- Carries a robot arm on its vertical turning axis; 400 a year, in coolant and dust.
- Datum: floor level on that axis, x rearward, mm.
- Floor: twelve M20 anchors, at each corner (305, 305), (310, 250), (250, 310).
- Reducer at height 335: face 400 across, pilot 200 x 6, twelve M16 on a 330 circle, ±8° and ±24° from 0°, 120° and 240°. It brings 17 kN m of tilt and 12 kN m of torque.
- Cable tube: spigot 90 x 10, four M6 on a 108 circle at 45°, seated at height 328.
- Stop post, 50 deep, 40 wide, heights 110 to 455, front at x = -366. It takes 63 kN sideways at 407. M12 screws from the front at 150 and 215.
- Fork bars at y = ±360: M16 at x ±110, heights 70 and 140.
- Connector box at x = 360: M8 at y ±120, heights 90 and 215; earth M8 at y -60, height 85; 98 cable gland at 170.
- A 624 disc turns above 340.

The base must be stiff, and has pads on three sides and the post's socket on the fourth. Grey iron, sand-cast foot up with cores, gives this in one piece; only foot, pads, seats and holes are machined.

It is a hollow bell, open below, with 16 mm walls. The deck is 35 mm thick, so that the M16 screws find their thread in it. Four 14 mm ribs run from the deck to the corners, where the anchors hold a 40 mm foot. The reducer's pilot seat is 7 mm deep, 1 more than the pilot, so the reducer lies on its bolted face.

The post sets the heaviest local load. It stands 152 mm deep in its socket and is struck 145 mm above the lip, so the lip bears 63 x (145 + 152) / 152 = 123 kN. The socket therefore has about 50 mm of iron on each side of the post, and rounded inner corners. The guard rail is notched where the post leans as it bends.

The part in build123d (millimetres):

```python
"""Base."""

import math
from functools import cache
from types import SimpleNamespace as Sizes
from build123d import *

X, Y, Z = Vector(1, 0, 0), Vector(0, 1, 0), Vector(0, 0, 1)
SIDES = (-1, 1)  # near, far
LEAD = 0.5  # lead-in chamfer of seats, spigots and shaft ends, and the break of cut edges that a hand meets
PILOT = 0.03
DRAFT = 0.02  # of cast walls, from the parting: 1 in 50
PITCH = {4: 0.7, 5: 0.8, 6: 1, 8: 1.25, 10: 1.5, 12: 1.75, 16: 2, 20: 2.5}
CLEAR = {4: 4.5, 5: 5.5, 6: 6.6, 8: 9, 10: 11, 12: 13.5, 16: 17.5, 20: 22}
MARK = Sizes(d=3, deep=3)  # zero mark: one on the turning part stands above it when the arm points straight ahead, toward -x


def at(x, y, z, up=Z):
    """A place whose own z points along up."""
    return Location(Plane((x, y, z), x_dir=Z if abs(up.X) > 0.5 else X, z_dir=up))


def lift(z):
    return Pos(0, 0, z)


def spaced(count, first=0.0):
    return [first + 360 * k / count for k in range(count)]


def ring(place, circle, angles):
    return [place * Rot(0, 0, a) * Pos(circle / 2, 0, 0) for a in angles]


def grid(place, across, along):
    return [place * Pos(u, v, 0) for u in across for v in along]


def each(places):
    return [places] if isinstance(places, Location) else places


def turned_solid(points):
    """A solid about z through (radius, height) points."""
    return Solid.revolve(Face(Wire.make_polygon([(r, 0, z) for r, z in points])), 360, Axis.Z)


def boss(places, d, high, mode=Mode.ADD):
    add([p * Solid.make_cylinder(d / 2, high) for p in each(places)], mode=mode)


def drill(places, d, deep):
    boss([p * lift(-deep) for p in each(places)], d, deep, Mode.SUBTRACT)


def seat(places, d, deep):
    """A bored seat with its lead-in."""
    tool = turned_solid([(0, 0), (d / 2 + LEAD, 0), (d / 2, -LEAD), (d / 2, -deep), (0, -deep)])
    add([p * tool for p in each(places)], mode=Mode.SUBTRACT)


def tapped(places, d, deep, pitch=None, spare=3):
    """A blind thread, with the tap drill's hole some pitches deeper."""
    pitch = pitch or PITCH[d]
    core, floor = round(d - pitch + 0.01, 1) / 2, -deep - spare * pitch
    tool = turned_solid([(0, 0), (d / 2, 0), (d / 2, -deep), (core, -deep), (core, floor), (0, floor)])
    add([p * tool for p in each(places)], mode=Mode.SUBTRACT)


def faces_at(body, place):
    """The faces that lie in a place's plane and look along its z."""
    normal = place.z_axis.direction
    return [f for f in body.faces().filter_by(GeomType.PLANE) if f.normal_at().dot(normal) > 0.9999 and abs((f.center() - place.position).dot(normal)) < 0.01]


def zero_mark(place):
    drill(place * lift(1), MARK.d, MARK.deep + 1)


def outline(corners):
    """A face through (u, v, corner radius) points."""
    points, marks = [Vector(u, v) for u, v, _ in corners], []
    for k, (point, (_, _, r)) in enumerate(zip(points, corners)):
        back, on = (points[k - 1] - point).normalized(), (points[(k + 1) % len(points)] - point).normalized()
        half = math.acos(back.dot(on)) / 2
        leg = r / math.tan(half)
        marks.append([point + back * leg, point + (back + on).normalized() * (r / math.sin(half) - r), point + on * leg] if r else [point])
    edges = []
    for mark, following in zip(marks, marks[1:] + marks[:1]):
        edges += [Edge.make_three_point_arc(*mark)] if len(mark) == 3 else []
        edges.append(Edge.make_line(mark[-1], following[0]))
    return Face(Wire(edges))


def inset(corners, wall):
    """The corners of an anticlockwise outline, moved inward by wall."""
    points, moved = [Vector(u, v) for u, v, _ in corners], []
    for k, (point, (_, _, r)) in enumerate(zip(points, corners)):
        before, after = (point - points[k - 1]).normalized(), (points[(k + 1) % len(points)] - point).normalized()
        inward = Z.cross(before + after) / (1 + before.dot(after))
        bulge = 1 if before.cross(after).Z > 0 else -1
        moved.append((point.X + inward.X * wall, point.Y + inward.Y * wall, r and max(r - bulge * wall, 4)))
    return moved


def octagon(u0, u1, half, cut_u, cut_v, r, ridge=0.0):
    """A chamfered section from u0 to u1, half to each side. A ridge at u = 0 gives the sides their draft."""
    lower = [(u0, -half + cut_v, r), (u0 + cut_u, -half, r), *([(0, -half - ridge, 0)] if ridge else []), (u1 - cut_u, -half, r), (u1, -half + cut_v, r)]
    return lower + [(u, -v, radius) for u, v, radius in lower[::-1]]


def oblong(wide, high, r):
    return [(u * wide / 2, v * high / 2, r) for u, v in ((-1, -1), (1, -1), (1, 1), (-1, 1))]


def lofted(sections, ruled=True):
    """A solid through (place, corners) sections."""
    return Solid.make_loft([(place * outline(corners)).outer_wire() for place, corners in sections], ruled)


def prism(place, corners, high):
    return place * Solid.extrude(outline(corners), Z * high)


def side(y):
    """The plane at y in which u is x and v is z; its own z points to the near side."""
    return at(0, y, 0, -Y)


def station(x):
    """The plane at x in which u is z and v is -y."""
    return at(x, 0, 0, X)


def drafted(corners, first, last, plane=side):
    """A solid between two levels, with draft from the parting at 0; the corners are those of its widest place."""
    levels = sorted({first, last, *[0] * (first * last < 0)})
    return lofted([(plane(t), inset(corners, DRAFT * (abs(t) - min(map(abs, levels))))) for t in levels])


BASE = Sizes(half=355, flat=210, round=330, high=255, top=335, neck=624, wall=16, deck=35, foot=40, pad=360)


def base_plan(less):
    """The base from above: four flat sides, and a hollow at each foot."""
    half, flat, waist = BASE.half - less, BASE.flat - less, BASE.round * 0.7 - less * 0.7
    quarter = [(half, flat, 22), (waist + 32, flat, 10), (waist + 4, waist + 4, 60), (flat, waist + 32, 10), (flat, half, 22)]
    return [(*((u, v), (-v, u), (-u, -v), (v, -u))[k], r) for k in range(4) for u, v, r in quarter]


RAIL = Sizes(top=352, half=36)
STOP_POST = Sizes(outer=366, deep=50, thick=40, foot=110, top=455, angle=155, screws=(150, 215))
STOP_SOCKET = Sizes(inner=280, outer=394, half=75, bottom=90, top=262, play=3, relief=16, swing=92)


@cache
def base_body():
    with BuildPart() as part:
        add(lofted([(lift(0), base_plan(0)), (lift(BASE.high - 12), base_plan(5)), (lift(BASE.high), base_plan(12))]))
        add(lofted([(lift(0), octagon(3 - BASE.half, BASE.half - 3, BASE.half - 3, 30, 30, 12)), (lift(BASE.foot), octagon(5 - BASE.half, BASE.half - 5, BASE.half - 5, 30, 30, 12))]))
        neck = BASE.neck / 2
        add(turned_solid([(0, BASE.high - 30), (neck + 12, BASE.high - 30), (neck + 11, BASE.high + 12), (neck + 1, BASE.high + 36), (neck, BASE.top - 3), (0, BASE.top - 3)]))
        # guard rail
        rail = Face(Wire.make_polygon([(r, 0, z) for r, z in ((300, 240), (346, 240), (343, RAIL.top), (319, RAIL.top), (318, 325), (300, 325))]))
        span = [(0, 0, 0), *((-400, s * 400 * math.tan(math.radians(RAIL.half)), 0) for s in (1, -1))]
        add(Rot(0, 0, 135) * Solid.revolve(rail, 90, Axis.Z) & drafted(span, 240, RAIL.top, lift))
    return part.part


O_RING = Sizes(deep=0.78, wide=1.35)  # its groove, in cords: squeezed 22%, filled 75%


def sealed_seat(place, d, deep):
    """A spigot's seat, with a recess at its mouth for an O-ring of 2 mm cord."""
    drill(place, d + 4 * O_RING.wide, 2 * O_RING.deep)
    seat(place * lift(-2 * O_RING.deep), d, deep - 2 * O_RING.deep)


def three_groups(*angles):
    return [first + a for first in spaced(3) for a in angles]


J1_REDUCER = Sizes(body=470, start=5, high=125, flange=624, flange_from=5, flange_to=43, bore=430, carrier=400, face=400, top=112, pilot=200, pilot_high=6, cord=3, spigot=0, hollow=140,
                   case_circle=560, case_angles=spaced(24, 12), out_circle=330, out_angles=three_groups(-24, -8, 8, 24), ratio=50, face_seal=200, case_seal=472, kg=(56, 58, 7.5, 9, 2.5))


def output_holes(place, r):
    return ring(place, r.out_circle, r.out_angles)


FOOT, J1_PLACE = at(0, 0, 0, -Z), lift(BASE.top)
ANCHORS = [Rot(0, 0, a) * Pos(u, v, BASE.foot) for a in spaced(4) for u, v in ((305, 305), (310, 250), (250, 310))]
FORK_BAR = Sizes(long=570, high=120, thick=20, z=105, screws=((-110, 110), (-35, 35)))
BARS = [at(0, s * BASE.pad, FORK_BAR.z, s * Y) for s in SIDES]
BOX = Sizes(wide=340, bottom=45, top=474, deep=76, thick=4, lip=28, cable_z=170, cable_d=90, screws=((90, 215), (-120, 120)))
BOX_SCREWS = grid(station(BASE.pad), *BOX.screws)
EARTH = station(BASE.pad) * Pos(85, 60, 0)  # the protective earth's own screw
BASE_GLAND = station(BASE.pad) * Pos(BOX.cable_z, 0, 0)
POST_SCREWS = [at(-STOP_SOCKET.outer, 0, z, -X) for z in STOP_POST.screws]
J1_SEAT = J1_REDUCER.pilot_high + 1  # the pilot's end stands clear, so that the carrier lies on its bolted face
TUBE_PLACE = J1_PLACE * lift(-J1_SEAT)
TUBE_SCREWS = ring(TUBE_PLACE, 108, spaced(4, 45))


@cache
def base_casting():
    under = BASE.top - BASE.deck
    with BuildPart() as part:
        add(base_body())
        boss(lift(BASE.top - 4), J1_REDUCER.face + 10, 4)
        for place in BARS:
            add(prism(place * lift(-14), oblong(290, FORK_BAR.high, 10), 14))
        add(prism(station(BASE.pad - 14) * Pos(152, 0, 0), oblong(178, 290, 10), 14))
        # the open underside and its ribs
        add(lofted([(lift(0), base_plan(BASE.wall)), (lift(BASE.high - 30), base_plan(BASE.wall + 6))]), mode=Mode.SUBTRACT)
        add(turned_solid([(0, BASE.high - 31), (296, BASE.high - 31), (292, under - 12), (280, under), (0, under)]), mode=Mode.SUBTRACT)
        rib = [(120, under + 2, 0), (120, under - 20, 10), (320, 75, 0), (316, BASE.high - 20, 0), (305, under + 2, 0)]
        add([Rot(0, 0, a) * lofted([(at(0, 7, 0, -Y), rib), (at(0, -7, 0, -Y), rib)]) for a in spaced(4, 45)])
        s, post = STOP_SOCKET, STOP_POST
        add(prism(Pos(-(s.inner + s.outer) / 2, 0, s.bottom), oblong(s.outer - s.inner, 2 * s.half, 24), s.top - s.bottom))
        add(prism(Pos(-s.inner - 18, 0, s.top), oblong(36, 2 * s.half, 12), under - s.top + 2))
        foot, room = Pos(s.play / 2 + post.deep / 2 - post.outer, 0, post.foot), (post.deep + s.play, post.thick + s.play)
        add(prism(foot, oblong(*room, 0), s.top - post.foot + 1), mode=Mode.SUBTRACT)
        boss(grid(foot, *((4 - size / 2, size / 2 - 4) for size in room)), s.relief, s.top - post.foot + 1, Mode.SUBTRACT)
        # the rail is notched where the post leans
        notch = [(s.top, -40, 0), (RAIL.top + 1, -s.swing, 0), (RAIL.top + 1, s.swing, 0), (s.top, 40, 0)]
        add(prism(station(-s.outer), notch, s.outer - post.outer + post.deep + s.play + 4), mode=Mode.SUBTRACT)
        drill(BASE_GLAND, BOX.cable_d + 14, 40)
        drill(J1_PLACE, 84, BASE.deck)
    return part.part


with BuildPart() as part:
    add(base_casting())
    edge = faces_at(part, FOOT)[0].outer_wire()  # broken all round
    bevel = Solid.make_loft([edge.offset_2d(-LEAD, kind=Kind.INTERSECTION), lift(2 * LEAD) * edge.offset_2d(LEAD, kind=Kind.INTERSECTION)], True)
    add(Solid.extrude(Face(edge.offset_2d(4 * LEAD)), Z * 2 * LEAD).cut(bevel), mode=Mode.SUBTRACT)
    seat(J1_PLACE, J1_REDUCER.pilot + PILOT, J1_SEAT)
    sealed_seat(TUBE_PLACE, 90, BASE.deck)
    drill(output_holes(J1_PLACE, J1_REDUCER), 16, BASE.deck)
    tapped(TUBE_SCREWS, 6, 14)
    drill(ANCHORS, 24, BASE.foot)
    drill([p for bar in BARS for p in grid(bar, *FORK_BAR.screws)], 16, 32)
    drill([*BOX_SCREWS, EARTH], 8, 32)
    drill(POST_SCREWS, CLEAR[12], STOP_SOCKET.outer - STOP_POST.outer)
    zero_mark(at(0, -BASE.neck / 2, BASE.top - 10, -Y))

result = part.part
```
